Behind each flank of a round robot vacuum sits an infrared receiver, and a pane must close the opening in front of it, flush with the outside. The opening's middle is 55.5 mm above the floor and 34.3 degrees behind the left-right axis, where the flank's radius is 164.35 mm. Seen square from the side, the opening is 15.2 mm wide and 12 high with 2 mm corners. Its edges run parallel to the left-right axis, and so will those of any seat cut round it. The flank is 2.5 mm thick and leans inward by 1 degree toward the top; at least 1.1 mm of it must remain behind the pane. The left flank mirrors the right. Yearly need: 400,000 panes.

One pane should serve both flanks, because a mirrored pair would need a second cavity and sorting on the line. I therefore leave out the flank's 1 degree lean. The two faces are plain cylinders of 164.35 and 163.15 mm radius, so the pane is alike above and below its middle and turns over for the other side. Over its 15 mm height this puts the edges about 0.13 mm out of flush, which I accept.

It overlaps the opening by 1.5 mm all round for glue. That makes it 15 mm high and about 22 along the flank, with 3.5 mm corners. The thickness of 1.2 mm leaves the wall that the brief asks for. The end faces slant, parallel to the left-right axis, to match the seat.

The material is polycarbonate with a dark tint, which hides the receiver and has to be a grade that passes infrared. A polished cavity gives the gloss.

CAD program (build123d, mm):

```python
"""Flank window. The right one, y up, z outward; it turns over for the left.
The origin is at its middle as seen from the side, but on a radius of 165 mm, 0.65 outside the outer face."""

import math
from build123d import *

DRAFT = 0.6
BODY_R = 165
FLANK_Z = 19
FLANK_ANGLE, PANE, PANE_Z, PANE_T = 34.3, (22, 15, 3.5), 55.5, 1.2
LID_Z = 67


def polar(r, angle, centre=(0, 0)):
    return centre[0] + r * math.cos(math.radians(angle)), centre[1] + r * math.sin(math.radians(angle))


def outline(points, radius=0):
    """A polygon. A third number in a point is that corner's radius."""
    with BuildSketch() as sketch:
        area = sum(a[0] * b[1] - a[1] * b[0] for a, b in zip(points, [*points[1:], points[0]]))
        Polygon(*[p[:2] for p in (points if area > 0 else points[::-1])], align=None)
        for x, y, *own in points:
            if r := own[0] if own else radius:
                fillet(sketch.vertices().sort_by_distance((x, y, 0))[0], r)
    return sketch.sketch


def rect(x0, x1, y0, y1, radius=0):
    return outline([(x0, y0), (x1, y0), (x1, y1), (x0, y1)], radius)


def panel(size, at=(0, 0), grow=0, radius=0):
    """A rectangle about a point; size is width, length and, if given, the corners' radius."""
    w, h = size[0] / 2 + grow, size[1] / 2 + grow
    return rect(at[0] - w, at[0] + w, at[1] - h, at[1] + h, size[2] + grow if len(size) > 2 else radius)


def discs(points, d):
    with BuildSketch() as sketch:
        with Locations(*points):
            Circle(d / 2)
    return sketch.sketch


def disc(d, at=(0, 0)):
    return discs([at], d)


def prism(sketch, z0, z1, draft=DRAFT, on=Plane.XY):
    """The sketch, true at z0, drawn out to z1; its sides lean in by the draft."""
    way, solids = math.copysign(1, z1 - z0), []
    for face in sketch.faces():
        solid = Solid.extrude(Pos(Z=z0) * face, (0, 0, z1 - z0))
        if draft:
            sides = [f for f in solid.faces() if f.geom_type != GeomType.PLANE or abs(f.normal_at().Z) < 0.5]
            solid = solid.draft(sides, Plane((0, 0, z0), z_dir=(0, 0, way)), draft)
        solids.append(on.location * solid)
    return Part(Compound(solids).wrapped)


ACROSS = Plane.YZ  # sketches in y, z; drawn out along x
WINDOW_FRAME = Plane((*polar(BODY_R, -FLANK_ANGLE), PANE_Z), (*polar(1, 90 - FLANK_ANGLE), 0), (*polar(1, -FLANK_ANGLE), 0))


def flank_y(angle):
    return -BODY_R * math.sin(math.radians(angle))


def pane_outline(grow=0):
    """The flank window, seen from the side."""
    return panel((PANE[0] * math.cos(math.radians(FLANK_ANGLE)), *PANE[1:]), (flank_y(FLANK_ANGLE), PANE_Z), grow)


def flank(depth):
    """All that lies deeper than that under the window's face."""
    return prism(disc(2 * (BODY_R - 0.65 - depth)), FLANK_Z, LID_Z, 0)


with BuildPart() as window:
    pane = prism(pane_outline(), 110, 200, 0, ACROSS) & (flank(0) - flank(PANE_T))
    add(WINDOW_FRAME.to_local_coords(pane))

result = window.part
```
